Two tape reels in a hand tool need a common piece to control them. With the supply reel's axis as datum, the take-up reel's axis is at (38.64, 9.10) mm, and two fixed 2.0 mm pins stand at (19.32, 0) and (19.32, 9). Both reels have a 28 mm rim with 60 saw teeth, 0.5 mm deep, that run free clockwise. The piece rests on shoulders level with the rims' undersides and has 2.2 mm of height below a lid. It must brake the supply reel with about 8 N·mm, so that tape never runs loose, yet drag on the take-up reel by less than 2 N·mm. It also has to stop the take-up reel from turning back under 3 N of tape pull on a roll of 13.5 mm radius. 100,000 are needed each year.

Both jobs are done by sprung fingers in one plane, so a single flat acetal moulding replaces two pawls and two springs. A 4 mm wide bar with two 2.1 mm holes drops over the pins, which keep it from turning.

A claw 12 mm long reaches from each end of the bar along the rim of its reel. The supply claw is 1.2 mm thick and 2.1 mm high; the take-up claw is 0.8 and 1.3 mm. Stiffness goes with height and the cube of thickness, so the first is 1.5³ × 1.62 = 5.5 times stiffer. That gives a firm brake on one side and a light click on the other. The claws are moulded 0.3 and 0.2 mm past the tooth roots, so they always press.

When the take-up reel pulls back, it pushes on its claw with about 3 N, 0.95 mm beside the arm's middle. Over 0.8 × 1.3 mm that is 3 MPa, plus about 20 MPa of bending.

The model, in OpenSCAD:

```openscad
// Pawl. Two claws: one keeps the take-up reel from turning back, the stout one brakes the supply reel with 8 N mm.
// The origin is on the supply reel's axis, 1.9 mm below the rims' undersides

$fn = 96;

CASE = 5.2;
SUPPLY = [22, -7.1];
TAKE_UP = [61, -14.5];
PIN_D = 2;
FLANGE = 1.9;
RATCHET_R = 14;
RATCHET_DEPTH = 0.5;
PAWL_ANGLE = -24;
PAWL_T = 2.1;
CLAW_L = 12;
REELS = TAKE_UP - SUPPLY;
PAWL_TAKE_UP = [
    REELS.x * cos(PAWL_ANGLE) + REELS.y * sin(PAWL_ANGLE),
    REELS.y * cos(PAWL_ANGLE) - REELS.x * sin(PAWL_ANGLE)
];
PAWL_MIDDLE = PAWL_TAKE_UP.x / 2;
PAWL_PINS = [[PAWL_MIDDLE, 0], [PAWL_MIDDLE, 9]];

arm = RATCHET_R + 0.3;
root = RATCHET_R - RATCHET_DEPTH;

module claw(thick, high, preset) {
    linear_extrude(high)
        polygon([
            [root - preset, 0.03], [arm + thick, 0.03], [arm + thick, CLAW_L], [PAWL_MIDDLE, CLAW_L],
            [PAWL_MIDDLE, CLAW_L + 1.6], [arm, CLAW_L + 1.6], [arm, 1.6]
        ]);
}

difference() {
    translate([0, 0, FLANGE]) {
        translate([PAWL_MIDDLE, PAWL_TAKE_UP.y / 2])
            linear_extrude(PAWL_T)
                square([4, 2 * (CLAW_L + 1.6) - PAWL_TAKE_UP.y], center = true);

        // supply claw
        claw(thick = 1.2, high = PAWL_T, preset = 0.3);

        // take-up claw
        translate(PAWL_TAKE_UP)
            rotate(180)
                claw(thick = 0.8, high = 1.3, preset = 0.2);
    }

    // pins
    for (place = PAWL_PINS)
        translate(place)
            cylinder(r = PIN_D / 2 + 0.05, h = CASE);
}
```
